Second shaft of a toy car's reduction gearbox: one gear piece takes the motor's drive and passes it on, slower. Widths are measured from the left inner wall; the right wall is at 4.7 mm.

- It spins freely on a fixed 1 mm steel pin at about 3,000 rpm, with 0.4 mm of total end play.
- Driven by a 9-tooth pinion, module 0.3, shift +0.3, centre distance 5.85 mm, teeth from 0.8 to 3.8 mm.
- Drives a 22-tooth wheel, module 0.4, shift -0.3, centre distance 6.2 mm, from 2.8 to 4.1 mm, which floats 0.2 mm either way. Left of that wheel its sleeve, 2.6 mm across, must be cleared.
- All teeth 20° pressure angle.
- Housing radius: 5 mm.
- Worst torque: 1.7 mN m, when a child shoves the car.
- No lubricant can be counted on.
- 100,000 a year.

The centre distances fix the teeth: 39 - 9 = 30 on the wheel and 31 - 22 = 9 on the pinion, with shifts opposite to their mates'. I mould both as one acetal piece, which runs dry on the steel pin in a 1.1 mm bore.

The wheel is 1.3 mm wide and stands 0.8 mm from the left wall. At 9.45 mm across it clears the next shaft's sleeve by 6.2 - 4.72 - 1.3 = 0.18 mm. The pinion runs on to the right, and a collar 0.6 mm long to the left. Overall length is 4.3 mm between walls 4.7 apart, which gives the end play. Even with both gears floated apart, the next wheel stays fully on the pinion.

Load hardly matters: 0.74 N at a pinion tooth's tip gives about 9 MPa at its root.

The gate is sunk 0.5 mm deep in the collar's end, so its stub can't rub on the wall.

CAD program (FreeCAD, mm):

```python
"""First gear. The wheel's left face lies on z = 0, 0.8 mm from the gearbox's left inner wall, and z runs to the right."""

import math
import FreeCAD as App
import Part
from FreeCAD import Vector

LEAD_IN = 0.3
PRESSURE_ANGLE, SHIFT, ADDENDA = 20, 0.3, (1.25, 0.75)  # of pinion and wheel, in modules
MESHES = [(0.3, 9, 30), (0.4, 9, 22), (0.4, 9, 22), (0.4, 9, 22)]  # module, pinion, wheel
GEAR_Y = (-4, -2, 0)
GEAR_W, GEAR_END_Y, FIRST_END_Y = 1.3, 4.6, -0.3
COLLAR_D = 3.8
GATE_INSET = 0.35
DIMPLE_D, DIMPLE_DEPTH, DIMPLE_DRAFT = 1, 0.5, 15
PIN_L = 12
PIN_BORE = 1.1


def slope(degrees):
    return math.tan(math.radians(degrees))


def socket(d, depth, lead_in=LEAD_IN):
    """The hole for a peg or a shaft, from z = 0 upward, with a lead-in at its mouth."""
    mouth = Part.makeCone(d / 2 + lead_in, d / 2, lead_in)
    return mouth.fuse(Part.makeCylinder(d / 2, depth - lead_in, Vector(0, 0, lead_in)))


def teeth(mesh, pinion):
    """The outline of a mesh's involute pinion, with a tooth on the x axis, or of its wheel, with a gap there."""
    module, count = MESHES[mesh][0], MESHES[mesh][1 if pinion else 2]
    shift, addendum = (SHIFT, ADDENDA[0]) if pinion else (-SHIFT, ADDENDA[1])
    alpha, pitch = math.radians(PRESSURE_ANGLE), module * count / 2
    base, root, tip = pitch * math.cos(alpha), pitch - module * (1.3 - shift), pitch + module * addendum
    involute = lambda r: math.tan(a := math.acos(min(base / r, 1))) - a
    half = lambda r: (math.pi / 2 + 2 * shift * math.tan(alpha) - 0.06) / count + involute(pitch) - involute(r)
    start = max(base, root)
    radii = [start + (tip - start) * f for f in (0, 0.4, 1)]
    at = lambda r, angle: Vector(r * math.cos(angle), r * math.sin(angle), 0)
    edges = []
    for k in range(count):
        mid, step = (k + 0.5 * (not pinion)) * 2 * math.pi / count, 2 * math.pi / count
        rising = [at(r, mid - half(r)) for r in radii]
        falling = [at(r, mid + half(r)) for r in reversed(radii)]
        if start > root:
            edges.append(Part.makeLine(at(root, mid - half(start)), rising[0]))
        edges.append(Part.Arc(*rising).toShape())
        edges.append(Part.makeLine(rising[-1], falling[0]))
        edges.append(Part.Arc(*falling).toShape())
        if start > root:
            edges.append(Part.makeLine(falling[-1], at(root, mid + half(start))))
        edges.append(Part.makeLine(at(root, mid + half(start)), at(root, mid + step - half(start))))
    return Part.Face(Part.Wire(edges))


def gate_dimple(r, z=0):
    """It sinks a gate's vestige into the face at z, so that this doesn't rub on the gearbox's wall"""
    return Part.makeCone(DIMPLE_D / 2 + DIMPLE_DEPTH * slope(DIMPLE_DRAFT), DIMPLE_D / 2, DIMPLE_DEPTH, Vector(r, 0, z))


k = 0
end_y = FIRST_END_Y
sleeve_d = COLLAR_D

sleeve = GEAR_END_Y + GEAR_Y[k]
gear = teeth(k, pinion=False).extrude(Vector(0, 0, GEAR_W))
gear = gear.fuse(teeth(k + 1, pinion=True).extrude(Vector(0, 0, end_y - GEAR_Y[k]))).removeSplitter()
gear = gear.fuse(
    Part.makeCone(sleeve_d / 2 - sleeve * slope(0.5), sleeve_d / 2, sleeve, Vector(0, 0, -sleeve))
).removeSplitter()
gear = gear.cut(socket(PIN_BORE, PIN_L, 0.1).translated(Vector(0, 0, -sleeve)))
gear = gear.cut(gate_dimple(sleeve_d / 2 - GATE_INSET, -sleeve))

result = gear.removeSplitter()
Part.show(result)
```
